Needed: 200,000 a year of the member that carries the front of a folding chair's plastic seat. It runs between two parallel steel rails whose inner faces are 362.3 mm apart. Six ribs of the seat rest on it, 26, 78 and 130 mm either side of the middle, and together bring up to 1,400 N when someone sits well forward. The seat gives it a channel 26 mm wide, whose roof is 15 mm above the rails' undersides; nothing but fastener heads should stand below those. The seat is fastened to it from beneath, 161 mm either side of the middle, by 4.8 mm blind rivets. The frame is used outdoors.

Height is scarce and width less so, which points to a rectangular tube laid flat: 20 wide, 15 high, with a 1.2 mm wall. Half the load, 700 N, enters on average 78 mm from the middle and leaves at the rail, 181 mm out, so the middle carries 700 x (181 − 78) = 72 Nm. The tube's modulus is about 340 mm³, which gives 213 MPa. That asks for S355 rather than mild steel.

The bar is sawn square to 362.3 mm to butt between the rails and be welded there, with no shaping of the ends. The 20 mm width leaves 3 mm of play on each side in the seat's channel.

Two 5.2 mm holes go right through at 161 mm from the middle, for the seat's rivets. There the moment is only about 14 Nm, so they cost nothing that matters. They also vent the tube, whose ends are shut by the rails, during welding and coating.

The model, in OpenSCAD:

```openscad
// Front crossbar, about its middle. Its length runs along X, its height along Y.

$fn = 96;

LEG_D = 25;
LEG_X = 212; // middle of the chair to the axis of a leg
SPACER_T = 3;
END_PLAY = 0.7; // sideways, at the pivots between rail and leg; the powder takes 0.3 of it
RAIL_W = 15;
BOX_CORNER = 2;
RAIL_X = LEG_X - LEG_D / 2 - SPACER_T - END_PLAY / 2 - RAIL_W / 2;
// crossbars: the front one welded between the rails, the rear one under them
BAR_W = 20;
BAR_H = 15;
BAR_WALL = 1.2;
FIX_X = 161;
FIX_HOLE = 5.2;
FRONT_BAR_L = 2 * RAIL_X - RAIL_W;
length = FRONT_BAR_L;
eps = 0.01;

module rounded_rect(size, r) {
    offset(r = r)
        square([size[0] - 2 * r, size[1] - 2 * r], center = true);
}

module bar() {
    rotate([90, 0, 90])
        difference() {
            linear_extrude(height = length, center = true)
                rounded_rect([BAR_H, BAR_W], BOX_CORNER);
            linear_extrude(height = length + 2 * eps, center = true)
                rounded_rect([BAR_H - 2 * BAR_WALL, BAR_W - 2 * BAR_WALL], BOX_CORNER - BAR_WALL);
        }
}

module holes() {
    for (x = [-FIX_X, FIX_X])
        translate([x, 0, 0])
            rotate([90, 0, 0])
                cylinder(h = 2 * BAR_H, d = FIX_HOLE, center = true);
}

difference() {
    bar();
    holes();
}
```
